- One of two side plates at the tip of a telescopic boom. They carry the tilting head, its rocker and the tilt cylinder.
- Datum: the head's tilt pin, x forward along the boom, z up.
- Fixed to the sides of a steel tube 90 mm wide, from z = 70 to 220, whose end slants from x = -365 at the top to -239 at the bottom.
- 30 mm pins: tilt (0, 0), rocker (-188, 74), tilt cylinder's foot (-820, 316). 20 mm pin: telescope cylinder (-375, -20).
- M6 fixings: tube union (-270, 140), wire anchor (-310, -5), on one side only.
- Two 8 mm plates are welded between the pair: a tie at the arms' tails, x = -882 to -874 and z = 286 to 346, and a floor, x = -325 to -185 and z = -50 to -42.
- Drawn in, the outer boom's collar comes forward to x = -453, its top at z = 247.
- The tilt cylinder pushes with up to 62 kN, within 3° of the boom's line.
- Hands touch the edges. 400 a year.

The cylinder's foot lies far behind the tube's end, above a collar that passes underneath. So the plate has a long arm reaching back over the boom, 72 mm deep, with its lower edge at z = 280. That clears the collar by 33 mm. Below the arm, the plate's rear edge stops 46 mm ahead of the collar.

Each 12 mm plate takes 31 kN. Beside the foot's pin hole, 42 x 12 mm carries it at 61 MPa. At the arm's root, 3° of slant adds bending: 1.6 kN x 462 mm gives 71 MPa, plus 36 MPa of direct load. Round corners of 25 and 50 mm lead the arm into the body.

S355 plate is laser-cut and its edges chamfered 0.3 mm for hands. The pin holes are reamed in line after both plates are welded on, because four pins must pass through the pair. Both M6 holes are tapped in every plate, so one piece fits either side.

The part in CadQuery (millimetres):

```python
"""Nose cheek. The brief's datum, the tilt pin, lies at (2710, 50) here, and y is the brief's z. The edges' 0.3 mm chamfers are not drawn."""

import cadquery as cq

CHEEK_T = 12
TELESCOPE_EYE = (2335, 30)
HOLD_VALVE = (292, 45)
WIRE_ANCHOR = (2400, HOLD_VALVE[1])
TILT_FOOT = (1890, 366)
ROCKER = (2522, 124)
TILT_PIN = (2710, 50)
ARM_TAIL, ARM_HALF = TILT_FOOT[0] - 62, 36  # the nose's arms, which reach back to the tilt cylinder's foot
UNION_AT = (2440, 190)


def plate(thickness, *corners):
    """A polygonal plate; each corner's third number rounds it."""
    body = cq.Workplane("XY").polyline([c[:2] for c in corners]).close().extrude(thickness)
    for x, y, radius in corners:
        body = body.edges(cq.selectors.NearestToPointSelector((x, y, thickness / 2))).fillet(radius)
    return body


tail, arm, back, tip = ARM_TAIL, ARM_HALF, 2352, TILT_PIN[0] + 55
result = (
    plate(CHEEK_T, (tail, TILT_FOOT[1] + arm, 6), (tail, TILT_FOOT[1] - arm, 6), (back, TILT_FOOT[1] - arm, 25), (back, 72, 8), (TELESCOPE_EYE[0] - 32, 56, 15),
          (TELESCOPE_EYE[0] - 32, 0, 20), (tip, 0, 45), (tip, 108, 40), (back + 8, TILT_FOOT[1] + arm, 50))
    .faces(">Z").workplane(origin=(0, 0, 0))
    .pushPoints([TILT_FOOT, ROCKER, TILT_PIN]).hole(30)
    .pushPoints([TELESCOPE_EYE]).hole(20)
    .pushPoints([UNION_AT, WIRE_ANCHOR]).hole(6)
)
```
